Two of these, side by side, pull down the top of a compression spring so that a motor can set its force; ten are needed a year. At the top is a yoke, 6 mm thick, with M4 threads. Its underside is 391 mm above the underside of a driven stack, 10 mm thick, with 4.5 mm holes. Both hole pairs lie 14 mm each side of the centre line. The rods run inside the spring, whose bore is 34 mm, and a guided slider with 4.5 mm holes travels along them. The spring pushes the yoke up with at most 347 N. Low weight matters, since a person wears the whole device.

Each rod takes half of 347 N, about 174 N in pure tension. On an M4 thread's 8.8 mm² that is 20 MPa, so strength decides nothing and room does. At 14 mm from the centre, a 4 mm rod leaves 1 mm to the spring's 34 mm bore.

I use drawn 7075 bar, cut to 404 mm, with 0.5 mm chamfers and threads cut by die. The top thread is 8 mm long and fills the yoke. The bottom one is 22 mm long, enough for a nut on each side of the 10 mm stack, so the yoke can be levelled. Between them the bar stays plain, because the slider runs there. Under full load the rod stretches by less than 0.1 mm.

CAD program (OpenSCAD, mm):

```openscad
// Tie rod, upright: the solid's z = 0 is its lower end, 7 mm below the underside of the stack.
// The heights worked out below count from the device's own zero, where that end is at TIE_Z.

$fn = 96;

BEARING_FLANGE = 1.5;
DRIVE_Z = 335;
DRIVE_H = 16;
PAD_T = 4;
SLIDER_T = 6;
NUT_SLEEVE = 12;
FORCE_NUT_FLANGE = 4;
FORCE_TRAVEL = 125;
MAIN_SPRING_FREE = 368;
MAIN_SPRING_SET = 18;
TIE_D = 4;
HOME_PAD_T = 3;
SLIDER_ROOM = 22;
FORCE_SHOULDER = DRIVE_Z + DRIVE_H / 2 + BEARING_FLANGE;
FORCE_NUT_Z = FORCE_SHOULDER + PAD_T + NUT_SLEEVE + FORCE_TRAVEL;  // where the two layers of the stack meet, 6 mm below and 4 mm above
SLIDER_Z = FORCE_NUT_Z - SLIDER_T;
HOME_Z = FORCE_NUT_Z + FORCE_NUT_FLANGE;
SLIDER_LOW = HOME_Z + HOME_PAD_T + SLIDER_ROOM;  // the underside of the guided slider at its lowest
YOKE_Z = SLIDER_LOW + SLIDER_T + MAIN_SPRING_FREE - MAIN_SPRING_SET;
TIE_Z = SLIDER_Z - 7;
TIE_LEN = YOKE_Z + SLIDER_T - TIE_Z;

outside = TIE_D;
length = TIE_LEN;
edge = 0.5;

// Revolves (diameter, z) points about Z.
module turned(points) {
    rotate_extrude()
        polygon([for (p = points) [p[0] / 2, p[1]]]);
}

turned([
    [0, 0],
    [outside - 2 * edge, 0],
    [outside, edge],
    [outside, length - edge],
    [outside - 2 * edge, length],
    [0, length]
]);
```
